On this plate stand the tubes and transformer of a desk amplifier; its circuit board hangs below. Origin at the plate's centre, y to the rear, in mm.

- It lies flush in a wooden frame: opening 182 × 282, ledge 2 deep and 11 wide. Wood screws, 2.5 thick, at (±87, ±72.5) and (±43.5, ±137).
- Tube sockets rise through it: 18 across at (0, -81) and (±38, -34.5), 26 across at (0, 14).
- M3 board fixings: (±53, -108.5), (±53, 23.5), (±40, -14), (0, -61), (0, -7), (0, 35).
- Transformer, 1.6 kg, on top at (0, 92): core 76 × 63.5, M3 bolts on 63.5 × 50.8, winding 50 × 48 hanging through.
- Choke, 0.55 kg, below: M3 at (-51, 52) and (-51, 124).
- M3 earth point at (33, 92), under the transformer.
- Seating a tube presses 80 N on any one socket.
- No 12 mm finger may enter; warm air should escape.
- On view. 300 a year, no dies.

With this many holes and no dies, a flat laser-cut sheet is the natural choice. I use DC01 steel, 2 mm thick to fill the ledge, deburred and powder coated in black.

The outline is 181.4 × 281.4 mm. That leaves 0.3 mm of play all round, of which the 0.07 mm coat takes a little.

The socket holes are 19 and 27 mm, so a 0.5 mm ring stays open round each socket: enough for some warm air, far too narrow for a finger. The winding's window is 54 × 52 mm, and the core covers its edges by 11 mm at the sides and 5.75 mm at front and rear.

The earth point lies under the core, where no screw head fits. Its 3 mm hole takes a self-clinching stud that ends flush, as do the choke's holes and five of the board's.

Over the 160 mm between the ledges, 80 N at the largest socket gives about 72 MPa, counting only a 100 mm strip less its holes.

CAD program (CadQuery, mm):

```python
"""Top plate."""

import cadquery as cq

WIDTH = 200
DEPTH = 300
RIM = 9
PLATE_T, PLAY = 2, 0.3
PLATE_W, PLATE_L, PLATE_R = WIDTH - 2 * (RIM + PLAY), DEPTH - 2 * (RIM + PLAY), 1
SCREW_INSET, END_SCREWS, SIDE_SCREWS = 13, (-43.5, 43.5), (-72.5, 72.5)
SCREW_HOLE = 3.2
M3_HOLE = 3.4
STUD_D = 3
DRIVER_AT, OUTPUTS_AT, RECTIFIER_AT = (0, -81), ((-38, -34.5), (38, -34.5)), (0, 14)
NOVAL_D = 18
OCTAL_D = 26
SOCKET_GAP = 0.5
CORE_Y = 92
CORE_PITCH = (63.5, 50.8)
COIL_W = 50
COIL_L = 48
COIL_GAP = 2
CHOKE_AT = (-51, 88)
CHOKE_PITCH = 72
TOP_STUD_AT = (33, CORE_Y)
BOARD_SCREWS = [(x, y) for y in (-108.5, 23.5) for x in (-53, 53)]  # the rear pair stands behind the output tubes
BOARD_STUDS = [(-40, -14), (40, -14), (0, -61), (0, -7), (0, 35)]  # flush in the plate, within 21 of each socket


def grid(dx, dy, x=0, y=0):
    return [(x + i * dx / 2, y + j * dy / 2) for j in (-1, 1) for i in (-1, 1)]


def side_screws(ys):
    return [(s * (WIDTH / 2 - SCREW_INSET), y) for s in (-1, 1) for y in ys]


NOVALS_AT = [DRIVER_AT, *OUTPUTS_AT]
PLATE_SCREWS = side_screws(SIDE_SCREWS) + [(x, s * (DEPTH / 2 - SCREW_INSET)) for s in (-1, 1) for x in END_SCREWS]
CORE_SCREWS = grid(*CORE_PITCH, y=CORE_Y)
CHOKE_STUDS = [(CHOKE_AT[0], CHOKE_AT[1] + s * CHOKE_PITCH / 2) for s in (-1, 1)]
PLATE_HOLES = [(SCREW_HOLE, PLATE_SCREWS), (M3_HOLE, BOARD_SCREWS + CORE_SCREWS), (STUD_D, [TOP_STUD_AT, *CHOKE_STUDS, *BOARD_STUDS]),
               (NOVAL_D + 2 * SOCKET_GAP, NOVALS_AT), (OCTAL_D + 2 * SOCKET_GAP, [RECTIFIER_AT])]


plate = cq.Workplane("XY").rect(PLATE_W, PLATE_L).extrude(PLATE_T).edges("|Z").fillet(PLATE_R)

for d, places in PLATE_HOLES:
    plate = plate.cut(cq.Workplane("XY").pushPoints(places).circle(d / 2).extrude(PLATE_T))

coil_window = (
    cq.Workplane("XY")
    .center(0, CORE_Y)
    .rect(COIL_W + 2 * COIL_GAP, COIL_L + 2 * COIL_GAP)
    .extrude(PLATE_T)
    .edges("|Z")
    .fillet(3 * COIL_GAP)
)

result = plate.cut(coil_window)
```
